Sweat must not enter a wrist-worn electronics housing where its lid meets its base. This part closes that joint.

- It lies in a groove in the base, 1.5 mm wide and 3.1 deep.
- The groove's outer wall follows an eight-sided outline 0.2 mm inside these corners (mm, from the housing's centre): (±27, 26), (±33.5, 16.5), (±29, −22.5), (±25.5, −26), each rounded at about 3.
- A tongue on the lid, 0.8 mm thick, enters the groove and stops 1.9 mm above its floor, give or take 0.3.
- Four small screws close the lid, and its thin roof must not bow: about 15 N in all.
- The lid is opened for service.
- 200 a year.

The printed parts leave the gap anywhere from 1.6 to 2.2 mm, so the seal has to be soft and tall. A round cord that fits a 1.5 mm groove would not even reach the tongue. I take soft closed-cell foam 3 mm thick. It is pressed by 1.1 mm at the nominal gap and still by 0.8, over a quarter, at the widest. Closed cells keep sweat from wicking through.

The foam fills the groove's 1.5 mm width, so it stands upright under the narrow tongue. Its top lies 0.1 below the groove's edge, and the tongue is guided before it touches.

It is cut from sheet as one unbroken ring. A strip bent round eight corners would be cheaper in foam but would have a butt joint, the first place to leak.

The model, in CadQuery:

```python
"""Seam gasket."""

import math
import cadquery as cq

POD_HALF = [(27, 26), (33.5, 16.5), (29, -22.5), (25.5, -26)]
POD_TOP = 19
POD_FLARE = 3
POD_CORNER = 3
SPLIT = 9
SEAM_GASKET_T = 3
GROOVE_WALL = 0.8
GROOVE_W = 1.5
GROOVE_DEPTH = 3.1
GROOVE_FLOOR = SPLIT - GROOVE_DEPTH


def symmetric(half):
    return [(-x, y) for x, y in half] + half[::-1]


def pod_plate(z, inset):
    amount = (POD_TOP - z) * math.tan(math.radians(POD_FLARE)) - inset
    return (
        cq.Workplane("XY")
        .polyline(symmetric(POD_HALF))
        .close()
        .offset2D(amount, "intersection")
        .extrude(SEAM_GASKET_T)
        .edges("|Z")
        .fillet(POD_CORNER + amount)
    )


gasket = pod_plate(GROOVE_FLOOR + SEAM_GASKET_T / 2, GROOVE_WALL).cut(
    pod_plate(GROOVE_FLOOR + SEAM_GASKET_T / 2, GROOVE_WALL + GROOVE_W)
)

result = gasket
```
